A dicing saw's cutting and loading rooms are parted by a sheet whose left face is at X 20, with a passage for the chuck from Y 66 to 395 and up to Z 1005 (X from the machine's middle, Y from its front, Z from the floor); the skirt closes this passage down to just above the chuck and can be set for height. It hangs on two M3 threads in that face at Y 145 and 305, Z 1015, while below it pass the chuck at Z 910 and a sensor's lid at Z 912.6, on a base that may float up by 3 mm. The blade guard works as far right as X 0, a ledge ends at Y 46, a pipe at X 24.7, Z 924 sprays water down and to the left, and 200 skirts are needed a year for deionised water and silicon slurry.

The skirt has to leave the smallest gap that the moving chuck allows. Its lower edge is at Z 918, which is 5.4 above the sensor's lid and still 2.4 when the base floats up by 3.

It is an angle of 304, 1.52 thick, laser-cut, folded once and passivated. At 352 long and 107 high it laps the passage by 16 in front, 7 behind and 20 above. Two upright slots, 10 between centres, let it be moved 5 up or down on its screws, but it must not be set more than 2 down, to Z 916, where 0.4 is left over the lid with the base up. At the full 5 down the lid would strike it as soon as the base floats up by more than 0.4.

The long lower edge would flutter as plain sheet, so it is folded into a lip of 10. The lip points left, into the cutting room, and stays 10 clear of the blade guard. On the right it would lie under the pipe and catch the water meant for the wafer.

CAD program (CadQuery, mm):

```python
"""Partition skirt."""

import cadquery as cq

SHEET = 1.52
PARTITION_X = 20
PASS_TOP = 1005
SKIRT_YS = (50, 402)
SKIRT_ZS = (918, 1025)
LIP = 9
SKIRT_SLOT = 10

CLEARANCE = {3: 3.4, 4: 4.5, 5: 5.5, 6: 6.6, 8: 9, 12: 13.5}

SKIRT_SCREWS = [(y, (PASS_TOP + SKIRT_ZS[1]) / 2) for y in (145, 305)]

# Sheet is bent at an inner radius of one thickness.
skirt = (
    cq.Workplane("XZ", origin=(0, SKIRT_YS[0], 0))
    .moveTo(PARTITION_X - LIP - 1, SKIRT_ZS[0])
    .lineTo(PARTITION_X - 2 * SHEET, SKIRT_ZS[0])
    .tangentArcPoint((2 * SHEET, 2 * SHEET))
    .lineTo(PARTITION_X, SKIRT_ZS[1])
    .lineTo(PARTITION_X - SHEET, SKIRT_ZS[1])
    .lineTo(PARTITION_X - SHEET, SKIRT_ZS[0] + 2 * SHEET)
    .tangentArcPoint((-SHEET, -SHEET))
    .lineTo(PARTITION_X - LIP - 1, SKIRT_ZS[0] + SHEET)
    .close()
    .extrude(SKIRT_YS[0] - SKIRT_YS[1])
)

slots = (
    cq.Workplane("YZ", origin=(PARTITION_X - SHEET, 0, 0))
    .pushPoints(SKIRT_SCREWS)
    .slot2D(SKIRT_SLOT + CLEARANCE[3], CLEARANCE[3], 90)
    .extrude(SHEET)
)

result = skirt.cut(slots)
```
